Spills run down the sides of a heated aluminium block and must not reach the mixer underneath. The block's upper part, 109 × 73 mm with 1 mm corner radii, rises from a flat flange that extends 3 mm beyond it at its narrowest. A plastic frame with 1.8 mm walls surrounds it, with an opening of 109.4 × 73.4 mm. Hard stops hold the frame's flat underside 1.4 mm above the flange. Seal that gap all the way round. Expect -10 to 100 °C, water, mild soap and 70% ethanol, and years under constant squeeze. We build 1,500 a year.

The gap is fixed at 1.4 mm and one side of it is thin plastic, so the seal must close without pushing hard. Solid rubber squeezed by the same amount would load the frame's ledge far more. I choose closed-cell silicone sponge, which bears 100 °C and doesn't soak up water.

A 2 mm sheet is squeezed by 0.6 mm, or 30%: enough to take up unevenness in a moulded face. The ring is 3 mm wide, 115 × 79 mm outside, and fills the flange's narrowest seat. Its inner edge lies against the block, so it closes the frame's 0.2 mm clearance from below.

A plain flat ring of even thickness needs only a steel-rule die.

The model, in OpenSCAD:

```openscad
// Gasket.

$fn = 96;

FIELD_L = 109;
FIELD_W = 73;
FIELD_R = 1;
FLANGE_W = 3;
GASKET_T = 2;
FIELD_SIZE = [FIELD_L, FIELD_W];

module rounded_rectangle(size, r) {
    offset(r = r)
        square([size[0] - 2 * r, size[1] - 2 * r], center = true);
}

linear_extrude(height = GASKET_T)
    difference() {
        rounded_rectangle(FIELD_SIZE + 2 * [FLANGE_W, FLANGE_W], FIELD_R + FLANGE_W);
        rounded_rectangle(FIELD_SIZE, FIELD_R);
    }
```
